This cover closes the rear of a 16 mm air cylinder bore and backs up the pad that stops the piston; 40,000 are needed a year. All distances run inward from its outer face, which rests on a circlip: the body's seat is 17 mm across up to 5 mm, then narrows at 30° to the side down to the bore, and an air drilling that must stay open begins at 7.5 mm. It takes a 14 × 1.5 mm O-ring against the seat and must keep hold of a soft pad with a 13 × 1 mm rim and a 12 mm body, 3.6 mm thick overall, whose free face stands at 8.9 mm, under 340 N of air at proof pressure and piston blows of about 470 N.

Everything here is round, so the cover is turned from 6061-T6 bar, with the outside, O-ring groove and pocket cut in one chucking, then anodised.

The 16.9 mm flange is 4.9 mm long and ends in a 30° cone that matches the body's shoulder, with 0.2 mm of end play so the circlip can seat. A 15.4 mm nose brings the length to 7.3 mm, just short of the air drilling.

The O-ring groove has a 14.6 mm root. That leaves 1.2 mm for a 1.5 mm cord, a 20 % squeeze.

The pad's pocket is 2 mm deep and 12.2 mm wide at the mouth, opening to 13.2 mm for the inner 1.2 mm. The pad's 13 mm rim snaps under that lip, which overlaps it by 0.4 mm all round, so no glue or screw is needed. Outside the undercut, 1.1 mm of wall remains.

The model, in CadQuery:

```python
"""Back cover. Z from the outer face."""

import math
import cadquery as cq

LEAD_IN = 0.3  # chamfer on hidden bores and spigots
SEAT_D = 17  # counterbore for a cover at each bore end
SEAT_DEPTH = 7.5  # from the body's end face, 2.5 outside the cover's, to the cone that leads the seals into the bore and stops the cover
SEAL_LEAD_ANGLE = 30  # of every edge that a seal passes on its way in
CLIP_EDGE = 1.5  # from the body's end face to the DIN 472 groove for a 17 mm bore
COVER_FIT = 0.1  # on the diameter, before anodising
COVER_END_PLAY = 0.2  # lets the circlip seat; the air holds each cover against it
CORD_GROOVE_W = 2
CORD_GROOVE_DEPTH = 1.2  # from the seat's wall: 20 % squeeze
BACK_COVER_L = 7.3
BACK_NOSE_D = 15.4
BACK_CORD_Z = 2.7
PAD_D = 12  # rear bumper, TPU of 95 Shore A
PAD_RIM_D = 13  # snaps under the back cover's lip
PAD_RIM_T = 1
PAD_POCKET_DEPTH = 2
PAD_FIT = 0.2
DIMPLE_D, DIMPLE_ANGLE = 4, 120  # drill point in the pocket's floor
CLIP_T = 1
LEAD_TAPER = 2 * math.tan(math.radians(SEAL_LEAD_ANGLE))  # on the diameter, for each mm of a lead-in
COVER_X = CLIP_EDGE + CLIP_T
COVER_FLANGE_L = SEAT_DEPTH + COVER_FIT / LEAD_TAPER - COVER_X - COVER_END_PLAY
BACK_CONE_L = (SEAT_D - COVER_FIT - BACK_NOSE_D) / LEAD_TAPER


def turned(*points):
    """Round piece with a half section through (diameter, z) points, revolved about Z."""
    return (
        cq.Workplane("XZ")
        .polyline([(d / 2, z) for d, z in points])
        .close()
        .revolve(360, (0, 0, 0), (0, 1, 0))
    )


def disc(d, z, width):
    """Plain disc that starts at z."""
    return cq.Workplane("XY", origin=(0, 0, z)).circle(d / 2).extrude(width)


flange, floor = SEAT_D - COVER_FIT, BACK_COVER_L - PAD_POCKET_DEPTH
cover = turned((0, 0), (flange, 0), (flange, COVER_FLANGE_L), (BACK_NOSE_D, COVER_FLANGE_L + BACK_CONE_L),
               (BACK_NOSE_D, BACK_COVER_L), (0, BACK_COVER_L))
cord_groove = (
    cq.Workplane("XY", origin=(0, 0, BACK_CORD_Z - CORD_GROOVE_W / 2))
    .circle(SEAT_D / 2)
    .circle(SEAT_D / 2 - CORD_GROOVE_DEPTH)
    .extrude(CORD_GROOVE_W)
)
cover = cover.cut(cord_groove)

# Undercut pocket for the rear bumper
cover = cover.cut(disc(PAD_D + PAD_FIT, floor, PAD_POCKET_DEPTH))
cover = cover.cut(disc(PAD_RIM_D + PAD_FIT, floor, PAD_RIM_T + PAD_FIT))
point = DIMPLE_D / 2 / math.tan(math.radians(DIMPLE_ANGLE / 2))
cover = cover.cut(turned((0, floor - point), (DIMPLE_D, floor), (0, floor)))
cover = cover.faces(">Z").edges().chamfer(LEAD_IN)

result = cover
```
